This ring holds a sewer robot's cable plug in its tail. Crews undo it by hand, with gloves on. The datum is the end face of the tail housing.

- Housing: a male M30 x 1.5 thread, running 12 mm forward from the face.
- Plug: a collar 28.2 across, from the face to 5 mm aft; behind it a neck of 22, up to 16 mm aft. There a rubber boot, 36 across, begins. It is fitted after the ring.
- A fixed plate passes 20 mm from the axis.
- Pull on the cable: 2.9 kN.
- Sewage and grit.
- 200 are needed a year.

The pull goes from the plug's collar to a shoulder in the ring, and by the thread into the housing. The shoulder is bored 22.2 to run on the neck. That leaves a bearing area of about π × (13.8² − 11.1²) = 211 mm², so 2.9 kN gives 14 MPa.

The ring is turned from 316, for the sewage. It is 38 across, 1 mm clear of the plate, and 26.5 long. A relief of 30.6 between thread and shoulder lets the tap run out and clears the collar.

Ten flutes, 2 mm deep, give a wet glove its hold. They leave 1.7 mm of wall over the relief, where the section is still about 305 mm², or 9.5 MPa. The ring ends 1 mm short of the boot. Backed off further, it pushes on the boot and helps to draw the plug out.

CAD program (OpenSCAD, mm):

```openscad
// Lock ring. Its axis is y, which points aft; the tail housing's end face lies at y = 266.

$fn = 96;
eps = 0.01;

LOCK = 30;
LOCK_D = 38;
LOCK_FLUTES = 10;
PLUG_COLLAR = 271;

front_end = 254.5;
aft_end = 281;
chamfer = 1;
flute_d = 8.4;
flute_length = 21;

// A turned profile (r, along)
LOCK_RING = [
    [LOCK / 2, front_end],
    [LOCK_D / 2 - chamfer, front_end],
    [LOCK_D / 2, front_end + chamfer],
    [LOCK_D / 2, aft_end - chamfer],
    [LOCK_D / 2 - chamfer, aft_end],
    [11.1, aft_end],
    [11.1, PLUG_COLLAR],
    [15.3, PLUG_COLLAR],
    [15.3, 267],
    [LOCK / 2, 267]
];

module flutes() {
    for (k = [0 : LOCK_FLUTES - 1])
        rotate(360 * k / LOCK_FLUTES)
            translate([LOCK_D / 2 + 2.2, 0, aft_end - flute_length])
                cylinder(d = flute_d, h = flute_length + eps);
}

module lock_ring() {
    rotate([-90, 0, 0])
        difference() {
            rotate_extrude() polygon(LOCK_RING);
            flutes();
        }
}

lock_ring();
```
